- Body of a servo motor: holds the wound stator, joins front flange to rear cover and sheds heat. Datum: front end face.
- The joint faces are 157 mm apart. Front spigot 87.93 mm, 6.3 long; rear spigot 90.93 mm, 5 long; both carry O-rings.
- Stator stack: 90.1 mm diameter, from 23 to 101.75 mm. Behind it come a wave spring, 2 mm high, and a snap ring of 3.2 mm wire for a 90 mm bore.
- A 4 × 8 mm pin on top, 77 mm back, reaches in to 43.3 mm from the axis and keys the stack. A rating label, 41 mm long and 27 mm wide, is stuck over it.
- Four M4 screws run the full length at (28, 45) mm and its quarter turns.
- Four M8 screws on a 115 mm circle, diagonally placed, with 13 mm heads, are driven past the body from behind. Room: 115 mm square.
- Torque 15 N m; body up to 88 °C; splashes.
- 4,000 a year.

The section is constant along the length, so I extrude it in 6063-T6: the four 4.5 mm screw holes and the cooling grooves then need no machining. It is a 104 mm square. M8 heads come within 34.2 mm of the centre planes, so the corner channels start at 33.5 mm.

One chucking bores 88 mm in front, 90 mm for the stack and 91 mm behind, so the seats are coaxial. The step from 88 to 90 mm is the stack's shoulder, with a 1 mm wide relief so that the stack seats fully. Behind the stack the bore opens to 91 mm, which lets it pass freely until its seat.

The stack grips by 0.1 mm, but at 88 °C about 0.07 mm of that is gone. The pin's hole is therefore 3.98 mm, a press fit, and the pin takes 15 / 0.045 = 333 N. Between the snap ring's groove and the channel roots about 2.8 mm of wall remains. Paint protects the outside.

CAD program (CadQuery, mm):

```python
"""Housing.

z runs back from the front end face; y points up and, seen from behind, x to the right.
STATOR_Z, LABEL_Z and SNAP_Z are measured from the motor's mounting face, FLANGE_T in front of that end face.
"""

import cadquery as cq

WIDTH = 104
LEAD_IN = 0.5
M4_CLEAR = 4.5
FLANGE_T = 12.5
TIE_AT = (28, 45)
HOUSING_L = 157
CHANNEL_AT, CHANNEL_R, EDGE_R = 33.5, 5, 1  # the corner channels leave room for the mounting screws' heads and driver
GROOVE_W, GROOVE_PITCH, GROOVE_FIRST = 2, 5, 6
GROOVE_DEPTH, GROOVES, FLUTE_DEPTH, FLUTES = 2.5, 4, 0.7, 2
FRONT_BORE, REAR_BORE = 88, 91
RELIEF_DEPTH, RELIEF_W = 0.3, 1  # undercut at the stator's shoulder
LABEL_Z = 89.5
STATOR_D = 90
SHEET, SHEETS, STATOR_Z = 0.35, 225, 35.5
STACK = SHEET * SHEETS
PIN_HOLE = 3.98
STACK_SPRING = dict(bore=85.2, outer=89.6, sheet=0.6, high=2, waves=6)  # 150 N; it takes up 0.6 of the stack's length either way
SNAP_WIRE = 3.2
SNAP_GROOVE_R = 1.8
SNAP_Z = STATOR_Z + STACK + STACK_SPRING["high"] + SNAP_WIRE / 2


def half_section(points):
    """The sketch that a round piece is revolved from; points are (diameter, z)."""
    return cq.Workplane("XZ").polyline([(d / 2, z) for d, z in points]).close()


TIE_POINTS = [(TIE_AT[0], TIE_AT[1]), (-TIE_AT[1], TIE_AT[0]), (-TIE_AT[0], -TIE_AT[1]), (TIE_AT[1], -TIE_AT[0])]


def body_outline():
    """The square with its four corner channels, shared by housing and rear cover."""
    notch = 2 * (WIDTH / 2 - CHANNEL_AT)
    return (
        cq.Sketch()
        .rect(WIDTH, WIDTH)
        .rarray(WIDTH, WIDTH, 2, 2)
        .rect(notch, notch, mode="s")
        .reset()
        .vertices()
        .filter(lambda v: max(abs(v.X), abs(v.Y)) < WIDTH / 2 - 0.1)
        .fillet(CHANNEL_R)
        .reset()
        .vertices()
        .filter(lambda v: max(abs(v.X), abs(v.Y)) > WIDTH / 2 - 0.1)
        .fillet(EDGE_R)
        .reset()
    )


def housing_section():
    """The extruded section, without its bore."""
    places = [side * (GROOVE_FIRST + k * GROOVE_PITCH) for k in range(FLUTES + GROOVES) for side in (1, -1)]
    flutes, grooves = places[: 2 * FLUTES], places[2 * FLUTES :]
    flat = WIDTH / 2
    flute_at = WIDTH / 2 + GROOVE_W / 2 - FLUTE_DEPTH
    straight = 2 * GROOVE_DEPTH - GROOVE_W
    return (
        body_outline()
        .push([(x, y) for x in (flat, -flat) for y in grooves])
        .slot(straight, GROOVE_W, 0, mode="s")
        .push([(x, y) for y in (flat, -flat) for x in grooves])
        .slot(straight, GROOVE_W, 90, mode="s")
        # shallow flutes near the middle of two sides, where the bore comes closest to the flats
        .push([(x, y) for x in (flute_at, -flute_at) for y in flutes])
        .circle(GROOVE_W / 2, mode="s")
        .push(TIE_POINTS)
        .circle(M4_CLEAR / 2, mode="s")
        .reset()
    )


def housing_bore():
    """From the rear: cover's seat, stator's seat and shoulder, flange's seat."""
    shoulder = STATOR_Z - FLANGE_T
    mouth, root = shoulder + STACK + 5, STATOR_D + 2 * RELIEF_DEPTH
    return [(REAR_BORE + 2 * LEAD_IN, HOUSING_L), (REAR_BORE, HOUSING_L - 0.9), (REAR_BORE, mouth + 1.5), (STATOR_D, mouth),
            (STATOR_D, shoulder + RELIEF_W), (root, shoulder + RELIEF_W), (root, shoulder), (FRONT_BORE, shoulder), (FRONT_BORE, 1), (FRONT_BORE + 2 * LEAD_IN, 0)]


housing = cq.Workplane("XY").placeSketch(housing_section()).extrude(HOUSING_L)
housing = housing.cut(half_section([(0, HOUSING_L), *housing_bore(), (0, 0)]).revolve(360, (0, 0, 0), (0, 1, 0)))

# the snap ring's groove
snap_groove = cq.Solid.makeTorus((STATOR_D + SNAP_WIRE) / 2 - SNAP_GROOVE_R, SNAP_GROOVE_R, cq.Vector(0, 0, SNAP_Z - FLANGE_T), cq.Vector(0, 0, 1))
housing = housing.cut(cq.Workplane(obj=snap_groove))

# the key pin's hole
pin_hole = cq.Workplane("XZ").center(0, LABEL_Z - FLANGE_T).circle(PIN_HOLE / 2).extrude(-WIDTH)
housing = housing.cut(pin_hole)

result = housing
```
